An air-cooled 6.5 kW twin that must hover for long periods needs a radial fan on its upright crankshaft, which turns at 7,800 rpm, anticlockwise from above. Heights are from the crankshaft's shoulder. Above it is a 14 mm journal with a 5 mm key from 3 to 19 mm, standing 2 mm proud; a clutch screws down on the fan at 22 mm. The casing's floor lies 2 mm below the shoulder and has a 76 mm hole; its roof is at 20 mm and has a 90 mm hole. Its side walls are at least 55 mm from the axis with the engine in mid-travel; the casing is fixed, and the engine slides up to 1.5 mm toward either wall to tension the drive belt. Air may enter through both holes, and leaves sideways to the cylinders. Dust and spray mist come with it. Yearly need: 200.

The casing has an inlet above and one below, so the fan should draw through both. Its 3 mm disc therefore has five windows between radii of 14 and 35 mm, with 6 mm spokes between them.

The diameter is 104 mm, which leaves at least 3 mm to the side walls in mid-travel, and 55 - 1.5 - 52 = 1.5 mm to the nearer one when the engine is slid fully across. Fourteen vanes, 2.4 mm thick, start outside the windows and rise to 18 mm, 2 mm under the roof. They lean 25 degrees from radial with their outer ends leading, which gives more pressure at the same tip speed than radial vanes do.

That speed is 817 rad/s x 0.052 m = 42 m/s. A plain ring would see 2,700 x 42² = 5 MPa, so 6061 has ample reserve for the windows. The 26 mm hub is 22 mm high, bored 14 mm with a keyway, and is clamped between shoulder and clutch. At 200 a year it is milled from plate, without a die.

CAD program (build123d, mm):

```python
"""Fan."""

import math
from build123d import *

Z = Vector(0, 0, 1)
KEY_W = 5
KEY_TOP = 2.3
CRANK_D = 14
FAN_D = 104
FAN_HUB_H = 22
FAN_VANES = 14
FAN_EYE_R, FAN_SPOKES = 35, 5  # the fan draws from below through its disc, as well as from above
CUT = Mode.SUBTRACT


def outline(corners):
    """A face through corners (x, y) or (x, y, radius)."""
    runs = []
    for before, corner, after in zip(corners[-1:] + corners[:-1], corners, corners[1:] + corners[:1]):
        at, radius = Vector(corner[:2]), corner[2] if len(corner) > 2 else 0
        a, b = (Vector(before[:2]) - at).normalized(), (Vector(after[:2]) - at).normalized()
        half = math.radians(a.get_angle(b)) / 2
        reach = radius / math.tan(half)
        runs.append([at + a * reach, at + (a + b).normalized() * (radius / math.sin(half) - radius), at + b * reach] if radius else [at])
    edges = []
    for run, following in zip(runs, runs[1:] + runs[:1]):
        if len(run) == 3:
            edges.append(Edge.make_three_point_arc(*run))
        if (following[0] - run[-1]).length > 1e-6:
            edges.append(Edge.make_line(run[-1], following[0]))
    face = Face(Wire(edges))
    return face if face.normal_at().Z > 0 else -face


def rectangle(x0, x1, y0, y1, radius=0):
    return [(x0, y0, radius), (x1, y0, radius), (x1, y1, radius), (x0, y1, radius)]


def slab(corners, start, end, plane=Plane.XY, mode=Mode.ADD):
    with BuildSketch(plane.offset(start)) as sketch:
        add(outline(corners))
    extrude(sketch.sketch, amount=end - start, dir=plane.z_dir, mode=mode)


def boss(d, length, along, *places, mode=Mode.ADD):
    with Locations(*[Plane(at, z_dir=along) for at in places]):
        Cylinder(d / 2, length, align=(Align.CENTER, Align.CENTER, Align.MIN), mode=mode)


def holes(d, depth, along, *places):
    boss(d, depth, along, *places, mode=CUT)


def keyway(bore, length, width=KEY_W, depth=KEY_TOP):
    slab(rectangle(0, bore / 2 + depth, -width / 2, width / 2), 0, length, mode=CUT)


with BuildPart() as fan:
    boss(FAN_D, 3, Z, (0, 0, 0))
    boss(26, FAN_HUB_H, Z, (0, 0, 0))
    with BuildSketch():
        with PolarLocations((FAN_EYE_R + FAN_D / 2) / 2, FAN_VANES):
            SlotOverall(FAN_D / 2 - FAN_EYE_R, 2.4, rotation=25)
    extrude(amount=FAN_HUB_H - 4)
    with BuildSketch() as eye:
        Circle(FAN_EYE_R)
        Circle(14, mode=CUT)
        with PolarLocations(FAN_EYE_R / 2 + 1, FAN_SPOKES):
            Rectangle(FAN_EYE_R, 6, mode=CUT)
        fillet(eye.vertices(), 5.5)
    extrude(amount=3, mode=CUT)
    holes(CRANK_D, FAN_HUB_H, Z, (0, 0))
    keyway(CRANK_D, FAN_HUB_H)

result = fan.part
```
